- One at each end of a servo motor's rotor: takes balancing putty, and protects the magnets while the rotor is slid into the stator.
- Datum: the shaft's axis and the end face of the rotor's iron core.
- Shaft: seat 30.03 mm in diameter. At the rear it runs 4.9 past the core. At the front a collar 37 in diameter stands 3.42 from the core, with a grinding relief 2 wide in the seat beside it.
- Core: 71 in diameter. The magnets round it end 0.1 inside its face, under a glass band 78.0 across.
- Stator bore: 79.2.
- The ring must not draw the magnets' field away from the stator.
- Unbalance to correct: about 7 g mm from the key, plus scatter.
- Up to 2000 rpm. 40,000 a year.

The ring lies 0.1 mm from the magnets' ends, where ordinary steel would short part of their field. Stainless 304 is practically non-magnetic and can be blanked from strip; only the bore is then machined.

At 78.2 mm the ring stands 0.1 mm proud of the glass band and 0.5 mm clear of the stator. If the magnets pull the rotor aside on its way in, steel touches and the band doesn't.

Eight 6 mm holes at radius 27 open onto the core, which turns each into a pocket 3.42 mm deep. A full pocket of putty at 2 g/cm³ holds 0.19 g and corrects 0.19 × 27 = 5 g mm, so two or three neighbours cover the key's share.

The bore is 29.99 mm, a press fit of 0.04 mm, with a lead-in on both sides. At the front the shaft's relief leaves it only 1.0 mm to grip, but there the ring is also held between collar and core. Its thickness sets the core's place, so a thicker ring needs a shorter collar.

The part in CadQuery (millimetres):

```python
"""Balance ring."""

import cadquery as cq

CORE_BORE = 30
RING_D, RING_T, RING_HOLES, RING_HOLE_D, RING_HOLE_R = 78.2, 3.42, 8, 6, 27  # the rings stand proud of the band, and guard it as the rotor goes in
CORE_TIGHT = 0.03
RING_TIGHT = 0.04

CORE_SEAT_R = (CORE_BORE + CORE_TIGHT) / 2


def pressed_bore(length, tight):
    """The bore of what is pressed onto the core seat, with a lead-in at each end, as (radius, z)."""
    r = CORE_SEAT_R - tight / 2
    return [(r + 0.4, length), (r, length - 0.4), (r, 0.4), (r + 0.4, 0)]


RING_FIT = pressed_bore(RING_T, RING_TIGHT)

result = (
    cq.Workplane("XZ")
    .polyline([(RING_D / 2, RING_T), *RING_FIT, (RING_D / 2, 0)])
    .close()
    .revolve(360, (0, 0), (0, 1))
    .cut(
        cq.Workplane("XY")
        .polarArray(RING_HOLE_R, 0, 360, RING_HOLES)
        .circle(RING_HOLE_D / 2)
        .extrude(RING_T)
    )
)
```
